- Holds leads along a frame rail inside a low driverless vehicle; 600 a year.
- Datum: an M5 thread in the rail's upright inner face. The rail is 6 mm thick.
- It carries up to three leads side by side, 10, 6 and 6 mm thick, running level along the rail. Their weight is a few newtons.
- Further along the run, a lifting rod turns above the leads, 13 to 23 mm from the rail. It comes down to 5 mm below the datum; the leads must stay at least 15 mm under it.
- A swivelling drive unit comes within 65 mm of the rail.
- The leads are laid in by hand with the hanger in place. Dry, indoors.

The leads must hang low and go in from the open side, which suggests a J-shaped hook. It is a 20 mm wide strip of 3 mm S235, laser cut, folded twice and zinc plated.

The three leads need 22 mm side by side; the hook is 26 mm wide inside. Its floor lies 33 mm below the screw, so the top of the 10 mm lead is 23 mm down, 18 mm under the rod. Outside, the hook stands 32 mm off the rail, half the way to the drive unit.

The lip rises 17 mm above the floor, well over the thickest lead. It ends 16 mm below the screw, so a key reaches the screw straight over it and the leads can be laid in through the same gap. One 5.5 mm hole is enough for so light a load.

The part in FreeCAD (millimetres):

```python
"""Cable hanger."""

import FreeCAD as App
import Part
from FreeCAD import Vector

SHEET, BEND = 3, 3  # the strip's thickness and its inside bend radius
CLEAR = {3: 3.4, 4: 4.5, 5: 5.5, 6: 6.6, 8: 9, 10: 11}


def block(x0, x1, y0, y1, z0, z1):
    """A box between six planes."""
    return Part.makeBox(x1 - x0, y1 - y0, z1 - z0, Vector(x0, y0, z0))


def rounded(shape, z, radius):
    """The block with its two lower edges along y rounded."""
    edges = [
        e for e in shape.Edges
        if abs(e.CenterOfMass.z - z) < 1e-6 and abs(e.CenterOfMass.y) < 1e-6
    ]
    return shape.makeFillet(radius, edges)


HANGER_WIDTH, HANGER_DROP = 32, 36

outside = rounded(block(-HANGER_WIDTH, 0, -10, 10, -HANGER_DROP, 10), -HANGER_DROP, BEND + SHEET)
inside = rounded(
    block(-HANGER_WIDTH + SHEET, -SHEET, -10, 10, -HANGER_DROP + SHEET, 10),
    -HANGER_DROP + SHEET,
    BEND,
)
hanger = outside.cut(inside)

# the short leg
hanger = hanger.cut(block(-HANGER_WIDTH - 1, -HANGER_WIDTH / 2, -11, 11, 20 - HANGER_DROP, 11))

# the screw hole in the long leg
hanger = hanger.cut(Part.makeCylinder(CLEAR[5] / 2, SHEET, Vector(-SHEET, 0, 0), Vector(1, 0, 0)))

result = hanger
Part.show(result)
```
